Six copper wires run down behind a machine's guard, and each must be led through a ceramic eyelet at two heights: once on the roof and once under a guard rail, where the wires turn forward into the machine. The same piece serves both places.

From the middle of the guard's rear face, the wires drop 9 mm behind it, at 60, 180 and 300 mm to each side. Threads for M5 screws lie 20 mm ahead of that face, 420 mm to each side. The eyelets have a 12 mm body and a 14.4 mm rim, and are glued. Each wire pulls with up to 5 N; at the lower place that is about 4 N forward and 2 N up. The yearly need is 120.

A flat strip is enough, since the wires pull mostly in its plane. I laser cut it from 1.9 mm stainless sheet, 860 × 47 mm with 4 mm corners, and break the edges of both faces because wire passes close by. Bare stainless has no coating to flake onto the wire.

Two 5.5 mm holes take the screws. Six 12.2 mm holes hold the eyelets, with 2.9 mm of metal behind them, so the 14.4 mm rims cover the holes and are fully supported. Holes of 12 mm would leave the 12 mm bodies no room for glue or for the laser's error of about 0.1 mm, and ceramic can't be forced in.

At the lower place, six wires pull forward with 24 N. On edge the strip has 16,400 mm⁴, and over 840 mm it gives by only 0.06 mm. Their 12 N upward outweighs the strip's own 6 N and presses it to the rail.

With slack or very fine wire, the lower strip hangs down in the middle, by 2 mm if the screws hold its ends square and up to 9 mm if they tilt. The eyelets still guide the wire, so I accept that and avoid more screws.

The part in build123d (millimetres):

```python
"""Wire bar. Carries a row of eyelets behind the guard.
x = 0 is the guard's middle, y = 730 its rear face, with +y to the rear, and z = 0 the strip's face that lies on the roof or against the rail."""

import math
from build123d import *

X, Y, Z = Vector(1, 0, 0), Vector(0, 1, 0), Vector(0, 0, 1)
STOUT = 1.9
DEPTH = 730
POST = 40
ROOF_SCREWS = (-420, 420)
WIRE_EYES = [(120 * k - 300, DEPTH + 9) for k in range(6)]  # where the wires drop behind the guard
TAIL_BORE = (12, 139)
LEAD_IN = 0.5  # chamfer at the mouth of a bored seat
THREAD = {3: (0.5, 3.4), 4: (0.7, 4.5), 5: (0.8, 5.5), 6: (1, 6.6), 8: (1.25, 9), 10: (1.5, 11), 12: (1.75, 13.5), 16: (2, 17.5)}
FEATURES = []  # a record of the holes; nothing here reads it


def at(point, z=Z, x=None):
    """A place at a point, with its z axis and, if it matters, its x axis."""
    z = Vector(z)
    return Plane(origin=Vector(point), x_dir=Vector(x) if x is not None else (Y if abs(z.X) > 0.9 else X), z_dir=z).location


def level(points, z):
    return [(x, y, z) for x, y in points]


def rods(points, along, d, length, mode=Mode.ADD):
    with Locations(*[at(p, along) for p in points]):
        Cylinder(d / 2, length, align=(Align.CENTER, Align.CENTER, Align.MIN), mode=mode)


def outline(corners, plane=Plane.XY):
    """A sketch through corners (u, v) or (u, v, radius)."""
    spots, ends = [Vector(c[0], c[1]) for c in corners], []
    for k, corner in enumerate(corners):
        here = spots[k]
        back, on = (spots[k - 1] - here).normalized(), (spots[(k + 1) % len(spots)] - here).normalized()
        r, half = corner[2] if len(corner) > 2 else 0, math.acos(max(-1, min(1, back.dot(on)))) / 2
        ends.append((here + back * (r / math.tan(half)), here + (back + on).normalized() * (r / math.sin(half) - r), here + on * (r / math.tan(half))) if r else (here, None, here))
    with BuildSketch(plane) as sketch:
        with BuildLine():
            for k, (start, middle, end) in enumerate(ends):
                if (start - ends[k - 1][2]).length > 1e-6:
                    Line(ends[k - 1][2], start)
                if middle is not None:
                    ThreePointArc(start, middle, end)
        make_face()
    return sketch.sketch


def oblong(u0, u1, v0, v1, r=0):
    return [(u0, v0, r), (u1, v0, r), (u1, v1, r), (u0, v1, r)]


def slab(corners, start, end, plane=Plane.XY, mode=Mode.ADD):
    """An outline on a plane, extruded from start to end along the plane's normal."""
    extrude(outline(corners, plane.offset(start)), amount=end - start, dir=plane.z_dir, mode=mode)


def drilled(points, along, d, depth, **how):
    """Plain holes; how: ream=True or bore=True for a fit, flat=True for a counterbore, jig=True where the laser must leave them."""
    FEATURES.extend({"at": Vector(p), "along": Vector(along), "d": d, "depth": depth, **how} for p in points)
    rods(points, along, d, depth, Mode.SUBTRACT)
    if how.get("bore"):
        with Locations(*[at(p, along) for p in points]):
            Cone(d / 2 + LEAD_IN, d / 2, LEAD_IN, align=(Align.CENTER, Align.CENTER, Align.MIN), mode=Mode.SUBTRACT)


def cleared(points, along, size, depth, **how):
    drilled(points, along, THREAD[size][1], depth, **how)


with BuildPart() as part:
    slab(oblong(ROOF_SCREWS[0] - 10, ROOF_SCREWS[1] + 10, DEPTH - POST / 2 - 9, DEPTH + 18, 4), 0, STOUT)
    cleared([(x, DEPTH - POST / 2, STOUT) for x in ROOF_SCREWS], -Z, 5, STOUT)
    drilled(level(WIRE_EYES, STOUT), -Z, TAIL_BORE[0] + 0.2, STOUT)  # room for glue and the laser's error

result = part.part
```
